On a flying video recorder, a memory card must stay in its slot through crashes and still come out by finger, without tools. Taking the centre of the recorder's upper face as datum, the part can be held at two holes, x ±10, y -10 mm, under a 3 mm screw head and a 4 mm spacer; the 11 mm wide card ends at y -15.25 with its faces 1.6 and 2.4 mm below the datum, a chip 1.4 mm high covers 6.5 mm each way from the centre, a second board hangs 4.2 mm above, and a propeller sweeps beyond y -17.5, 5 mm below. One is needed per aircraft, 30,000 a year.

A spring that opens by finger and closes by itself needs no catch. It is stamped from 0.2 mm stainless spring strip, with its bends across the grain so that they don't crack.

Two eyes with 2.2 mm holes share screws that are there anyway. A bar 1.5 mm wide joins them, 0.4 mm clear of the chip, and a 5 mm tongue runs from it over the card's end. Lifting the tongue twists the narrow bar, which makes it softer than the tongue alone. I estimate 1.5 N to lift it, to be tested.

The lip turns down 0.2 mm beyond the card, then curls out into a 3 mm tab that rises at 30 degrees. The tab takes a finger and leads a new card in. It ends at y -19.5, 2 mm inside the propeller's circle, so the battery must be unplugged before a finger goes under it. The lip's straight part ends level with the card's upper face, so the start of the curl does the holding. That is the weak point to test. All bends have a 0.8 mm inside radius, four times the thickness.

The part in OpenSCAD (millimetres):

```openscad
// Card guard. Its lip keeps the card in the slot; a finger under the tab, or a card on its way in, lifts it with 1.5 N; z = 0 on the recorder

$fn = 96;
eps = 0.01;

M2_HOLE_D = 2.2;
SPACER_R = 20 / sqrt(2);
RECORDER_W = 28.5;
CARD_PROUD = 1;
GUARD_T = 0.2;
GUARD_R = 0.8;
GUARD_EYE = 2.2;
GUARD_LIP_W = 5;
GUARD_LIP_H = 1.6;
GUARD_BAR_V = 6.9;
GUARD_BAR_W = 1.5;
// the lip turns out and up: a lead-in for the card, and a tab for the finger
GUARD_TAB_L = 3;
GUARD_TAB_RISE = 30;
GUARD_EDGE = RECORDER_W / 2 + CARD_PROUD + 0.2;  // inside of the lip, from the recorder's centre

// The card guard's flat part, with its tongue drawn out to reach.
module guard_plate(reach) {
    hole = SPACER_R / sqrt(2);
    difference() {
        offset(r = -0.6) offset(delta = 0.6) union() {
            translate([-hole, -GUARD_BAR_V - GUARD_BAR_W])
                square([2 * hole, GUARD_BAR_W]);
            translate([-GUARD_LIP_W / 2, -reach])
                square([GUARD_LIP_W, reach - GUARD_BAR_V]);
            for (x = [-hole, hole])
                hull()
                    for (y = [-hole, -GUARD_BAR_V - GUARD_EYE])
                        translate([x, y]) circle(GUARD_EYE);
        }
        for (x = [-hole, hole])
            translate([x, -hole]) circle(d = M2_HOLE_D);
    }
}

function arc(c, r, from, to, n = 32) =
    [for (i = [0:n]) let (a = from + (to - from) * i / n) c + r * [cos(a), sin(a)]];

function reversed(points) = [for (i = [len(points) - 1:-1:0]) points[i]];

// One face of the bent strip, at a distance side from its middle line.
function lip_face(side) =
    let (
        radius = GUARD_R + GUARD_T / 2,
        start = GUARD_R - GUARD_EDGE,
        shoulder = arc([start, GUARD_T / 2 - radius], radius + side, 90, 180),
        heel = arc([start - 2 * radius, -GUARD_LIP_H], radius - side, 0, -90 - GUARD_TAB_RISE),
        tab = heel[len(heel) - 1]
            + GUARD_TAB_L * [cos(180 - GUARD_TAB_RISE), sin(180 - GUARD_TAB_RISE)]
    )
    concat([[start + eps, GUARD_T / 2 + side]], shoulder, heel, [tab]);

module guard_lip() {
    rotate([90, 0, 90])
        linear_extrude(height = GUARD_LIP_W, center = true)
            polygon(concat(lip_face(GUARD_T / 2), reversed(lip_face(-GUARD_T / 2))));
}

union() {
    linear_extrude(height = GUARD_T) guard_plate(GUARD_EDGE - GUARD_R);
    guard_lip();
}
```
